On an indoor inspection robot the camera mast stands between two steel rails, and this part joins them, 100 a year. Taking the mast's axis and the rails' top as datum, the rails are 30 mm wide, centred 160 mm to either side, with M8 threads 38 mm ahead and 37 mm behind; the mast's foot is 98 mm long, 116 mm wide and 8 mm thick, with 6.6 mm holes 39 mm fore and aft and 48 mm to either side, and a network cable with its plug comes down the axis. Staff will push the stopped robot by its mast, with up to 150 N at 743 mm above the part, from any side, and the mast must come off from above.

The push makes 150 x 0.743 = 111 N m at the plate. Fore and aft, each half carries 56 N m as twist; in a section of 116 x 12 mm that is about 10 MPa. Sideways the push bends the plate, with 39 N m over 2,496 mm³, or 16 MPa, at the mast's screws. So strength is ample, and stiffness and threads decide.

A 12 mm plate gives the mast's M6 screws a thread of twice their diameter, without nuts that nobody could reach below. At 348 mm long it ends 1 mm short of the rails' outer edges, and 116 mm of width leaves 15 mm of metal beyond the M8 holes.

The 40 mm hole in the middle passes the cable's plug. 6061 plate is laser cut, then drilled and tapped: flat work that needs no tool at this volume, and a third of the weight of steel.

The part in build123d (millimetres):

```python
"""Mast plate."""

from build123d import *

CLEAR = {2: 2.4, 2.5: 2.9, 3: 3.4, 4: 4.5, 5: 5.5, 6: 6.6, 8: 9}
FRAME_Y = 160
MAST_PLATE_T = 12
MAST_PLATE_BOLTS = (255, 330)
MAST_X = 293
COLUMN_BOLTS = [(x, y) for x in (-39, 39) for y in (-48, 48)]
CUT = Mode.SUBTRACT
CENTRE = ((0, 0),)


def rods(d, z0, z1, at=CENTRE, on=Plane.XY, mode=Mode.ADD):
    with BuildSketch(on.offset(z0)) as sketch:
        with Locations(*at):
            Circle(d / 2)
    extrude(sketch.sketch, z1 - z0, dir=on.z_dir, mode=mode)


def holes(d, z0, z1, at=CENTRE, on=Plane.XY):
    rods(d, z0, z1, at, on, CUT)


def blocks(length, width, z0, z1, at=CENTRE, r=0, on=Plane.XY, mode=Mode.ADD):
    with BuildSketch(on.offset(z0)) as sketch:
        with Locations(*at):
            if 2 * r >= min(length, width):
                SlotOverall(max(length, width), min(length, width), rotation=90 * (width > length))
            elif r:
                RectangleRounded(length, width, r)
            else:
                Rectangle(length, width)
    extrude(sketch.sketch, z1 - z0, dir=on.z_dir, mode=mode)


with BuildPart() as part:
    blocks(116, 348, 0, MAST_PLATE_T, r=8)
    holes(40, 0, MAST_PLATE_T)
    holes(6, 0, MAST_PLATE_T, COLUMN_BOLTS)
    holes(CLEAR[8], 0, MAST_PLATE_T, [(x - MAST_X, side * FRAME_Y) for x in MAST_PLATE_BOLTS for side in (-1, 1)])

result = part.part
```
